This piece ties a plywood box frame to the foam fuselage around it, just ahead of the wing's main tube. The frame's side plates are 72 mm apart over their outer faces, and their lower edges are the datum for height. The former goes on from below, after the frame is glued up.

The foam has a groove for it, 3.2 mm wide at its floor: 61 mm out from the centre on each side, from 30 mm below the datum to 105 mm above, with all four corners cut off at about 16 mm. A lead runs along the starboard flank 48 mm from the centre and 76 mm up, and cooling air must pass aft. Together with its neighbours it holds about 1 kg of fuselage, tail and motor to the frame in a 3.8 g pull-up. One per aircraft, 300 a year.

Because it has to slip up over a finished frame, the former is a U, open at the top, with a gap of 72.2 mm that leaves a glue line on each side plate. Its outline follows the foam groove.

I cut it by laser from 3 mm birch plywood, which fits the groove with glue and bonds to both foam and frame. The load is mild. 1 kg at 3.8 g is 37 N, and even if all of it hung from the 90 mm flat of the lower edge, the foam would see 37 / (90 × 3) = 0.14 MPa. The glued flanks and the other formers share it.

That leaves room for openings. A slot of 100 x 13 mm in each arm lets air through, and the starboard one takes the lead, with about 5 mm of wood inside it and 6 mm outside, down to 3 mm at the upper corner. A third, 76 x 16 mm, opens the crossbar and leaves 7 mm above and at least 6 mm below.

The part in build123d (millimetres):

```python
"""Middle former, drawn with x to port and height upward; the lower edges of the frame's side plates lie at height 104. In the names and tables below, y runs aft along the fuselage."""

import math
from build123d import *

DRAFT = 1.5  # degrees, on moulded foam
LEAN = math.tan(math.radians(DRAFT))
PLY = 3  # birch plywood
GLUE = 0.1  # bond line
SIDES = (1, -1)  # port, starboard
HULL = [(46, 36, 119, 191, 2, 2), (56, 43, 113, 199, 2.5, 2.6), (70, 50, 108, 207, 3.2, 3.2), (100, 58, 99, 215, 4.5, 4), (140, 63, 90, 222, 6, 4.5),
        (200, 67, 80, 225, 5.5, 5), (280, 68, 70, 225, 4.5, 5), (390, 68, 66, 219, 4.5, 5), (460, 67, 69, 217, 5, 5), (540, 64, 79, 216, 5, 5),
        (600, 61, 83, 213, 5, 5), (660, 57, 87, 207, 5.5, 5), (730, 53, 94, 202, 6, 5), (815, 50, 103, 197, 6, 5), (890, 46, 112, 191, 5, 4.5),
        (930, 42, 118, 185, 4, 4), (948, 37, 123, 179, 3, 3)]
NOSE_Y, STERN_Y = HULL[0][0], HULL[-1][0]
BROW = [(NOSE_Y, 0), (56, 1.5), (70, 2.5), (110, 4), (190, 4), (250, 2), (330, 0), (STERN_Y, 0)]  # y and height of the ridge that runs from the dome along each shoulder of the nose
GROOVE_WALL = 6
BAY_HALF = 36
TAIL_FORMER_Y = 838
WING_Z = 212
LE = 388
TE = 600
ROOF_Z = 155
FRAME_Z = 104
MID_FORMER_Y = 438
CHEEK_X = 45


def between(rows, at):
    """The row whose first value is at, on curves through the rows that never overshoot them."""
    rates = [[(v - u) / (b[0] - a[0]) for u, v in zip(a, b)] for a, b in zip(rows, rows[1:])]
    slopes = [rates[0], *([2 * p * q / (p + q) if p * q > 0 else 0 for p, q in zip(a, b)] for a, b in zip(rates, rates[1:])), rates[-1]]
    k = min(max(sum(r[0] <= at for r in rows) - 1, 0), len(rows) - 2)
    h = rows[k + 1][0] - rows[k][0]
    t = (at - rows[k][0]) / h
    return [a + t * t * (3 - 2 * t) * (b - a) + t * (1 - t) * h * ((1 - t) * p - t * q) for a, b, p, q in zip(rows[k], rows[k + 1], slopes[k], slopes[k + 1])]


def outline(points, plane=Plane.XY, radius=0):
    with BuildSketch(plane) as sketch:
        with BuildLine():
            Polyline(*points, close=True)
        make_face()
        if radius:
            fillet(sketch.vertices(), radius)
    return sketch.sketch


def box(u0, u1, v0, v1):
    return [(u0, v0), (u1, v0), (u1, v1), (u0, v1)]


def both(half):
    """A symmetric outline from its half."""
    return [*half, *((-u, v) for u, v in reversed(half) if u)]


def former_half(y, grow=0):
    """Half the outline of a former, which sits in a groove of the foam. The one at TAIL_FORMER_Y, another part, ends lower, just under ROOF_Z."""
    _, half, belly, top = (round(v) for v in between(HULL, y)[:4])
    w, low, high, corner = half - GROOVE_WALL - round(between(BROW, y)[1] / 2) + grow, belly + GROOVE_WALL - grow, top - GROOVE_WALL + grow, half // 4
    high = min(high, WING_Z - 3 + grow) if LE < y < TE else high
    rise = round(LEAN * (w - corner), 1)
    upper = [(w, ROOF_Z - GLUE + 6 * grow), (0, ROOF_Z - GLUE + 18 * grow)] if y == TAIL_FORMER_Y else [(w, high - corner), (w - corner, high - rise), (0, high)]
    return [(0, low), (w - corner, low + rise), (w, low + corner), *upper]


with BuildPart() as former:
    with BuildSketch():
        add(outline(both(former_half(MID_FORMER_Y))))
        add(outline(box(-BAY_HALF - GLUE, BAY_HALF + GLUE, FRAME_Z, WING_Z + 9)), mode=Mode.SUBTRACT)
        with Locations(*[(side * (CHEEK_X + 3), 148) for side in SIDES]):
            SlotOverall(100, 13, rotation=90, mode=Mode.SUBTRACT)
        with Locations((0, FRAME_Z - 15)):
            SlotOverall(76, 16, mode=Mode.SUBTRACT)
    extrude(amount=PLY)

result = former.part
```
